- Front end of a servo motor: it carries the locating bearing and hangs the 23 kg motor on its machine.
- Datum: the mounting face; plus points rearward.
- Machine: bore Ø110, 4.5 deep; four M10 on Ø165.
- Aluminium motor housing: 140 across, face at +18, bore Ø124. Eight M5 threads at (±37.5, ±57.5) and (±57.5, ±37.5); Ø4 dowel at (−22, −63.5).
- Bearing 30 × 62 × 16, front face at +9, held both ways.
- A shaft circlip, Ø39 over its lugs, turns from +7.5 to +9.
- Seal 28 × 47 × 7, front face at −2.5.
- Winding: starts at +28 and lies beyond radius 43. Shaft collar Ø44 at +34.
- Peak torque 60 N m. Coolant spray, IP65.
- 400 a year.

One piece has to line up machine, bearing, seal and housing. It is sand-cast in A356, which is light and expands with the housing. The spigots, bearing seat and seal seat are then turned.

The flange is 140 square and 18 thick. Eight pockets with ribs 5 to 6 thick lighten its back; their 2° draft and rounded floors suit the pattern. The web in front of them is 11.5 thick.

The rear spigot stops at +26, 2 mm short of the winding. Only the hub goes on to +32, at Ø74, so it passes inside the coils and holds the bearing's circlip groove.

The eight screws are sunk 6 deep to keep the mounting face flat. At 5 kN each and friction 0.1 they hold 8 × 5000 × 0.1 × 0.0687 = 275 N m, against 60. An O-ring groove seals the Ø123.92 spigot.

The model, in CadQuery:

```python
"""Front shield."""

import math
import cadquery as cq

PLAY = 0.05  # off a spigot, f7
SLIP = 0.08  # off the large spigots that close a housing, e8
BALL_SEAT = 0.015  # on a ball bearing's tight seats: k6 on a shaft, M6 in a bore
DRAFT = 1  # degrees, outside of castings
POCKET_DRAFT = 2
CAST_FILLET = 3
GLAND = 2.8
GLAND_DEPTH = 1.6
CLEAR = {2.5: 2.9, 3: 3.4, 4: 4.5, 5: 5.5, 6: 6.6, 8: 9, 10: 11}
POINT = 140  # drill point, degrees
BALL_6206 = {"bore": 30, "outside": 62, "wide": 16}
SEAL_WIDE = 7  # DIN 3760
MOTOR_SEAL = (28, 47)
FRAME = 140
FLANGE, FLANGE_CORNER = 18, 12
MOUNT_CIRCLE, MOUNT_SCREW = 165, 10  # IEC 60072 F165 hole pattern
MOTOR_SPIGOT, MOTOR_SPIGOT_LONG = 110, 3.5
SHIELD_SCREW = 5
SHIELD_SCREW_AT = (37.5, 57.5)
REAR_SCREWS = [(a * SHIELD_SCREW_AT[0], b * SHIELD_SCREW_AT[1]) for a, b in ((1, 1), (-1, 1), (-1, -1), (1, -1))]
FRONT_SCREWS = REAR_SCREWS + [(v, u) for u, v in REAR_SCREWS]
SHIELD_SINK = (10, 6)  # counterbores in the mounting face
SHIELD_DOWEL, SHIELD_DOWEL_AT, SHIELD_DOWEL_IN = (4, 10), (-22, -63.5), 5
STATOR = 124
SHIELD_SPIGOT = 8
FRONT_BEARING_AT, FRONT_SEAL_AT, FRONT_HUB, FRONT_HUB_END = 9, -2.5, 78, 32
FRONT_BEARING_END = FRONT_BEARING_AT + BALL_6206["wide"]
FRONT_RECESS, POCKET_RIM, POCKET_FLOOR, POCKET_RIB, POCKETS = 100, 112, 9, 5, 8
BORE_CLIP = (65, FRONT_BEARING_END, FRONT_BEARING_END + 2.15)  # DIN 472 62 x 2
FRONT_SHIELD_FACE = [(MOTOR_SPIGOT - PLAY, -MOTOR_SPIGOT_LONG, 0.5), (MOTOR_SPIGOT - PLAY, 0)]
FRONT_SHIELD_BACK = [(FRONT_HUB - 4, FRONT_HUB_END, 0.5), (FRONT_HUB - 4, FLANGE + SHIELD_SPIGOT), (STATOR - SLIP, FLANGE + SHIELD_SPIGOT, 1), (STATOR - SLIP, FLANGE)]
FRONT_SHIELD_MOUTH = [(FRONT_RECESS, -MOTOR_SPIGOT_LONG, 0.5), (FRONT_RECESS, FRONT_SEAL_AT), (MOTOR_SEAL[1], FRONT_SEAL_AT, 0.7), (MOTOR_SEAL[1], FRONT_SEAL_AT + SEAL_WIDE)]
FRONT_SHIELD_BORE = [(BALL_6206["outside"] - BALL_SEAT, FRONT_HUB_END, 0.7), (BALL_6206["outside"] - BALL_SEAT, FRONT_BEARING_AT), (54, FRONT_BEARING_AT), (54, FRONT_BEARING_AT - 1.5),
                     (43, FRONT_BEARING_AT - 1.5), (43, FRONT_SEAL_AT + SEAL_WIDE)]
FRONT_GLAND = (STATOR - 2 * GLAND_DEPTH, FLANGE + 2, FLANGE + 2 + GLAND)


def tan(degrees):
    return math.tan(math.radians(degrees))


def polar(radius, degrees):
    return radius * math.cos(math.radians(degrees)), radius * math.sin(math.radians(degrees))


def circle_of(radius, count, start=0):
    return [polar(radius, start + 360 * k / count) for k in range(count)]


def contour(rows):
    """The (radius, z) corners of a closed lathe contour, with its chamfers."""
    points, corners = [cq.Vector(row[0] / 2, row[1]) for row in rows], []
    for k, row in enumerate(rows):
        ways = [points[k - 1], points[(k + 1) % len(rows)]]
        corners += [points[k] + (way - points[k]).normalized() * row[2] for way in ways] if len(row) > 2 else [points[k]]
    return [(p.x, p.y) for p in corners]


def turned(*rows):
    """A lathe contour, revolved about z."""
    return cq.Workplane("XZ").polyline(contour(rows)).close().revolve(360, (0, 0, 0), (0, 1, 0))


def solid(*rows):
    """The same, closed along the axis."""
    return turned((0, rows[0][1]), *rows, (0, rows[-1][1]))


def bore(*rows):
    """The body that is cut away for a bore; a chamfer at either end opens it outward."""
    mouth = lambda row, inner: [(row[0] + 2 * row[2], row[1]), (row[0], row[1] + math.copysign(row[2], inner[1] - row[1]))] if len(row) > 2 else [row]
    return solid(*mouth(rows[0], rows[1]), *rows[1:-1], *mouth(rows[-1], rows[-2])[::-1])


def groove(size, inside=False):
    d, z0, z1 = size
    far = d - 8 if inside else d + 8
    return turned((d, z0), (far, z0), (far, z1), (d, z1))


def drilled(d, depth):
    return (d, -depth), (0, -depth - d / 2 / tan(POINT / 2))


def reamed(d, depth):
    """A blind dowel hole that takes a pin to that depth, with room below it for the reamer."""
    return turned((0, 0), (d, 0), (d, -depth - 0.3), (d - 0.2, -depth - 0.3), *drilled(d - 0.2, depth + 1))


MOUNT_HOLES = circle_of(MOUNT_CIRCLE / 2, 4, 45)


def pocket_outline(z):
    """The outline of a cast pocket at height z; it widens upward with the draft."""
    shrink = (FLANGE + SHIELD_SPIGOT - z) * tan(POCKET_DRAFT)
    corner = CAST_FILLET + 1 + (z - POCKET_FLOOR) * tan(POCKET_DRAFT)
    inset = POCKET_RIB / 2 + shrink
    inner, outer = FRONT_HUB / 2 + shrink, POCKET_RIM / 2 - shrink
    inner_angle, outer_angle = [180 / POCKETS - math.degrees(math.asin(inset / r)) for r in (inner, outer)]
    a, b = polar(inner, -inner_angle), polar(outer, -outer_angle)
    c, d = polar(outer, outer_angle), polar(inner, inner_angle)
    return (
        cq.Sketch()
        .segment(a, b)
        .arc(b, (outer, 0), c)
        .segment(c, d)
        .arc(d, (inner, 0), a)
        .assemble()
        .vertices()
        .fillet(corner)
        .moved(cq.Location(cq.Vector(0, 0, z)))
    )


def shield_pocket(top):
    """One of the cast pockets between the front shield's ribs, up to top."""
    return (
        cq.Workplane("XY")
        .placeSketch(pocket_outline(POCKET_FLOOR), pocket_outline(top))
        .loft()
        .faces("<Z")
        .edges()
        .fillet(CAST_FILLET)
    )


flange = cq.Sketch().rect(FRAME, FRAME).vertices().fillet(FLANGE_CORNER)
shield = (
    cq.Workplane("XY")
    .placeSketch(flange)
    .extrude(FLANGE, taper=DRAFT)
    .union(solid(*FRONT_SHIELD_FACE, *FRONT_SHIELD_BACK[::-1]))
)

pocket = shield_pocket(FRONT_HUB_END)
for k in range(POCKETS):
    shield = shield.cut(pocket.rotate((0, 0, 0), (0, 0, 1), 360 * k / POCKETS))

shield = (
    shield.cut(bore(*FRONT_SHIELD_MOUTH, *FRONT_SHIELD_BORE[::-1]))
    .cut(groove(BORE_CLIP, inside=True))
    .cut(groove(FRONT_GLAND))
)

# screw holes, from the mounting face
shield = (
    shield.copyWorkplane(cq.Workplane("YX"))
    .pushPoints(MOUNT_HOLES)
    .hole(CLEAR[MOUNT_SCREW])
    .pushPoints(FRONT_SCREWS)
    .cboreHole(CLEAR[SHIELD_SCREW], *SHIELD_SINK)
)

dowel_hole = reamed(SHIELD_DOWEL[0], SHIELD_DOWEL[1] - SHIELD_DOWEL_IN)
result = shield.cut(dowel_hole.translate((*SHIELD_DOWEL_AT, FLANGE)))
```
